This is the body of the oil tank for a small machining centre: floor, front and back. Two flat end plates, 310 × 200 × 1.5 mm with 3 mm radii on their lower corners, close it left and right.

It must hold at least 10 litres of usable cutting oil, which a metering pump draws at 0.05 l/h.

Taking the underside as datum, the lid rests on the rim and is 1.5 mm thick. Its lip is 225 × 313 mm inside and drops over the tank. The pump stands on the lid, and its suction pipe and strainer reach 195 mm below the lid's top. The strainer must hang just clear of the floor.

The tank stands loose in a drip tray and is lifted out for cleaning. It may not leak. We need 40 a year.

The pump's pipe sets the height. With the rim at 200 mm the lid's top is at 201.5, so the strainer ends 6.5 mm above the underside and 5 mm above the floor.

The lid sets the plan. At 222 × 310 mm over the end plates, the tank leaves 1.5 mm all round inside the lip. Filled to 20 mm below the rim, and less the 5 mm under the strainer, it gives 219 × 307 × 173.5 mm = 11.7 litres.

It is one laser-cut blank of 1.5 mm stainless with two folds, so 40 a year need no special tools. The folds have a 3 mm outer radius to match the end plates' corners. The blank is 219 mm wide, so each plate lies flat against its edge and is closed by one continuous weld. The tank is then tried for leaks and powder-coated.

CAD program (CadQuery, mm):

```python
"""Tank."""

import cadquery as cq

SHEET = 1.5
TANK = (222, 310, 200)


def trough(wide, deep, high):
    """Floor, front and back; the sides are welded on."""
    width = wide - 2 * SHEET
    inside = (
        cq.Workplane("XY", origin=(0, 0, SHEET))
        .box(width, deep - 2 * SHEET, high - SHEET, centered=(True, True, False))
        .edges("|X and <Z")
        .fillet(SHEET)
    )
    return (
        cq.Workplane("XY")
        .box(width, deep, high, centered=(True, True, False))
        .edges("|X and <Z")
        .fillet(2 * SHEET)
        .cut(inside)
    )


result = trough(*TANK)
```
